We need the plate that holds a stepper motor on the end of a ball-screw slide, in line with the screw. Datum: the underside of the slide's base, on its centre plane.

- The base's end face is 40 wide and 30 high. It has M5 threads at x = ±6, z = 16, and 3 mm dowels at x = ±15, z = 26.5 that project 6 mm.
- The screw axis is at z = 65.
- The motor has a 56.4 mm square flange, a 38.1 mm pilot 1.6 mm high, and four 5.1 mm holes on a 47.14 mm square. Its 8 mm shaft reaches 21 mm from the flange.
- The coupling on that shaft is 25 mm across. Its hub lies 1 to 11.5 mm inside the base's end and must be filled by the shaft.

The motor weighs 0.7 kg and gives 1.2 N m. Screw thrust goes elsewhere. Slides lie level or stand upright, outdoors in dust. Twenty a year.

Alignment decides this plate: the motor must sit on the screw's axis without adjustment. I mill it from 6061-T6 and cut the pilot bore, dowel holes and threads in one set-up, so their positions do not depend on re-clamping. It is anodised black, with the dowel holes plugged: a film of 0.01 to 0.02 mm would narrow them by nearly as much, and they are only 0.02 mm over the dowels' nominal size.

The bore is 38.15 mm, 0.05 mm over the pilot. One dowel enters a round 3.02 mm hole, which places the plate. The other enters a slot of the same width, 1 mm longer in line with the first, so it stops rotation without fighting the dowel spacing.

At 8 mm thick, the plate lets the shaft reach 13 mm past the base's end, which fills the coupling hub. It also gives the four M4 motor threads 8 mm of metal. Two 5.5 mm holes pass the M5 screws into the base.

The outline is a 57 mm square for the motor on a 40 mm wide foot, with 5.25 mm radii where they meet.

The model, in build123d:

```python
"""Motor plate, drawn lying flat: y is the brief's height z, from the underside of the base. The motor seats on the face at z = 0, and the face at z = -8 lies on the base's end."""

from itertools import product as pairs
from build123d import *

CLEAR = {3: 3.4, 4: 4.5, 5: 5.5, 6: 6.6}
LEAD_IN = 0.4
BASE_W = 40
BASE_H = 30
PORTS = [(-6, 16), (6, 16)]
DOWELS = [(-15, 26.5), (15, 26.5)]
DOWEL_SLIP = 3.02
DOWEL_SLOT = 1
AXIS_Z = 65
NEMA_23 = dict(side=56.4, long=56, pitch=47.14, hole=5.1, deep=5, pilot=38.1, boss=1.6, shaft=8, reach=21, flat=7.5, front=5, rear=14, corner=4, room=4.8, socket=0)
MOTOR_PLATE_T, MOTOR_PLATE_W, MOTOR_SEAT = 8, 57, 38.15  # NEMA 23 pilot
HIGH = (Align.CENTER, Align.CENTER, Align.MAX)
EAST, WEST, BACK, FRONT, UP, DOWN = (Vector(v) for v in ((1, 0, 0), (-1, 0, 0), (0, 1, 0), (0, -1, 0), (0, 0, 1), (0, 0, -1)))


def square_of(pitch, centre=(0, 0)):
    return [(centre[0] + a * pitch / 2, centre[1] + b * pitch / 2) for a, b in pairs((-1, 1), (-1, 1))]


def bore(d, depth, lead_in=0):
    """A flat-bottomed hole down from each current location."""
    Cylinder(d / 2, depth, align=HIGH, mode=Mode.SUBTRACT)
    if lead_in:
        Cone(d / 2, d / 2 + lead_in, lead_in, align=HIGH, mode=Mode.SUBTRACT)


def motor_plate_outline():
    with BuildSketch() as outline:
        with Locations((0, AXIS_Z)):
            RectangleRounded(MOTOR_PLATE_W, MOTOR_PLATE_W, 3)
        with Locations((0, AXIS_Z / 2)):
            RectangleRounded(BASE_W, AXIS_Z, 1)
        fillet([v for v in outline.vertices() if abs(abs(v.X) - BASE_W / 2) < 0.01 and v.Y > BASE_H], 5.25)
    return outline.sketch


def dowel_holes():
    """A round hole places the plate, and a slot in line with it keeps it from turning."""
    with BuildSketch() as holes:
        with Locations(DOWELS[0]):
            Circle(DOWEL_SLIP / 2)
        with Locations(DOWELS[1]):
            SlotCenterToCenter(DOWEL_SLOT, DOWEL_SLIP)
    return holes.sketch


with BuildPart() as plate:
    extrude(motor_plate_outline(), amount=MOTOR_PLATE_T, dir=DOWN)
    with Locations((0, AXIS_Z)):
        bore(MOTOR_SEAT, MOTOR_PLATE_T, LEAD_IN)
    with Locations(*square_of(NEMA_23["pitch"], (0, AXIS_Z))):
        bore(4, MOTOR_PLATE_T)
    with Locations(*PORTS):
        bore(CLEAR[5], MOTOR_PLATE_T)
    extrude(dowel_holes(), amount=MOTOR_PLATE_T, dir=DOWN, mode=Mode.SUBTRACT)

result = plate.part
```
